The plastic cap of a robot arm's joint covers a circuit board. Greenhouse spray and tomato sap must stay out, so the gap between cap and housing needs a seal.

- Housing face: the end of a round barrel, 116 mm outside and 104 mm inside, cut off at a slant of 15 degrees.
- Cap rim: the same slant, about 115 mm outside (the cap tapers a little), 3 mm wall.
- Posts inside the joint stop the cap with a 2 mm gap all round. Three M3 screws hold it.
- The cap is a light plastic part and must not be bent by the seal.
- It comes off for service and goes back on.
- 150 a year, with no money for a mould.

A round barrel cut at 15 degrees shows an oval face, so the gasket is an oval ring. Across the slant it is 115 mm outside and 105 mm inside. Along the slant both grow by 1 / cos 15°, to 119.1 and 108.7 mm. That keeps it 0.5 mm inside the housing's edges all round, and the cap's 3 mm rim lies on it with nearly its whole width, 2.8 mm at the least.

The sheet is 3 mm thick and the posts leave 2 mm, so it is squeezed by a third. That is enough to close over an uneven rim, and soft foam does it without bending the cap. A solid rubber ring of the same width would push back much harder.

The foam is closed-cell, so it doesn't soak up spray. Cut flat by laser, it needs no tool, and a worn one is cheap to replace at service.

The sheet has a self-adhesive back, and the ring is stuck to the housing's face. At the shoulder and the elbow that face stands nearly upright, so a loose ring would slip or drop before the cap is on, and leave a gap for spray. The face must be clean and dry before the ring goes on. The side toward the cap isn't sticky, so the cap comes off for service and the ring stays in place; a worn one is peeled off.

The part in CadQuery (millimetres):

```python
"""Large cap gasket."""

import math
import cadquery as cq


def cos(degrees):
    return math.cos(math.radians(degrees))


FOAM_T = 3
CAP_SLANT = 15
D = 116
ROOM = 104

gasket = cq.Workplane("XY")
for d in (D - 1, ROOM + 1):
    gasket = gasket.ellipse(d / 2 / cos(CAP_SLANT), d / 2)
gasket = gasket.extrude(FOAM_T)  # the self-adhesive back is z = 0, on the housing's face

result = gasket
```
